- Joins a robot's wheel to its axle. The wheel must come off without letting the tyre's split rim apart.
- Datum: the axle's end face, with distances outward.
- Axle: head 47.96 across and 20 long behind that face; a spigot of 17.8 stands 14 out of it. In the face are four M6 threads on a 35 circle, and two 6 mm dowels on the same circle, midway between threads and 6 proud.
- Rim: two 2 mm discs with a 50.2 centre hole, whose inner face lies at 6. That face is flat to 92.5 across; there the rim bends inward round the hub, 100 across inside. Four 9 mm holes on a 72 circle take the wheel bolts.
- Midway between those, four M5 studs with nuts 8 across flats hold the rim's halves together. They reach 8 inward from the rim.
- The bearing housing ends 21 behind the datum.
- Loads: 80 N m either way; 590 N from the wheel.
- Mud and water. Eight a year.

Two concentric fits decide the process: the hub must centre on the axle's head and centre the rim. So it is turned from 6061 in two chuckings, then drilled and tapped.

A recess of 48, 6 deep, slips over the axle's head. A boss of 49.9 carries both rim discs and stands 2 beyond them. Behind the boss is a flange 92 across and 12 thick, with four M8 threads through its full depth for the wheel bolts.

The rim's own nuts lie in four through holes of 11. There they are hidden when the wheel is on, and nobody takes them for wheel nuts.

Four M6 screws only clamp; the dowels carry the torque. 80 N m / (2 x 17.5 mm) puts 2.3 kN on each, which over 6 x 6 mm presses 63 MPa on the aluminium, well below its yield. Paint keeps the mud off. The recess has only 0.04 of play on the axle's head, which a coat of paint would fill, so recess, boss, clamped faces and threads are masked.

The part in CadQuery (millimetres):

```python
"""Wheel hub. It hides the rim's nuts, so that they can't be taken for wheel nuts.

z runs outward; the axle's end face, the brief's datum, lies at z = 33.
"""

import math
import cadquery as cq


def polar(r, angle):
    return r * math.cos(math.radians(angle)), r * math.sin(math.radians(angle))


def circle_of(count, d, start=0):
    return [polar(d / 2, start + k * 360 / count) for k in range(count)]


CLEAR = {3: 3.4, 4: 4.5, 5: 5.5, 6: 6.6, 8: 9}
TRACK = 560
RIM_T = 2
WHEEL_BOLTS, HUB_SCREWS = circle_of(4, 72, 45), circle_of(4, 35)
HUB_DOWELS = circle_of(2, 35, 45)
DOWEL_D = 6
DOWEL_OUT = 6
RIM_STUDS, RIM_NUT_WAY = circle_of(4, 72), 11  # they keep the rim's halves together; their nuts lie in holes of the hub
STACK_Y = 239
WHEEL_Z = TRACK / 2 - STACK_Y
HEAD_D = 48
HEAD_TO = 33
SPIGOT_D = 18
HUB_D, HUB_FROM, HUB_BOSS_D, HUB_TO = 92, 27, 50, 45


def at_z(z):
    return cq.Workplane("XY", origin=(0, 0, z))


HUB_FACE = WHEEL_Z - RIM_T
HUB_OUTSIDE = [(HUB_D / 2 - 1, HUB_FROM), (HUB_D / 2, HUB_FROM + 1), (HUB_D / 2, HUB_FACE - 1), (HUB_D / 2 - 1, HUB_FACE), (HUB_BOSS_D / 2 - 0.05, HUB_FACE),
               (HUB_BOSS_D / 2 - 0.05, HUB_TO - 1), (HUB_BOSS_D / 2 - 1, HUB_TO)]
HUB_BORE = [(SPIGOT_D / 2 + 0.1, HUB_TO), (SPIGOT_D / 2 + 0.1, HEAD_TO), (HEAD_D / 2, HEAD_TO), (HEAD_D / 2, HUB_FROM + 0.6), (HEAD_D / 2 + 0.6, HUB_FROM)]

result = (
    cq.Workplane("XZ")
    .polyline(HUB_OUTSIDE + HUB_BORE).close()
    .revolve(360, (0, 0, 0), (0, 1, 0))
    .copyWorkplane(at_z(HUB_TO))
    .pushPoints(HUB_SCREWS).hole(CLEAR[6], HUB_TO - HEAD_TO)
    .copyWorkplane(at_z(HEAD_TO))
    .pushPoints(HUB_DOWELS).circle((DOWEL_D + 0.1) / 2).cutBlind(DOWEL_OUT + 1)
    .copyWorkplane(at_z(HUB_FACE))
    .pushPoints(WHEEL_BOLTS).hole(8, HUB_FACE - HUB_FROM)
    .copyWorkplane(at_z(HUB_FACE))
    .pushPoints(RIM_STUDS).hole(RIM_NUT_WAY, HUB_FACE - HUB_FROM)
)
```
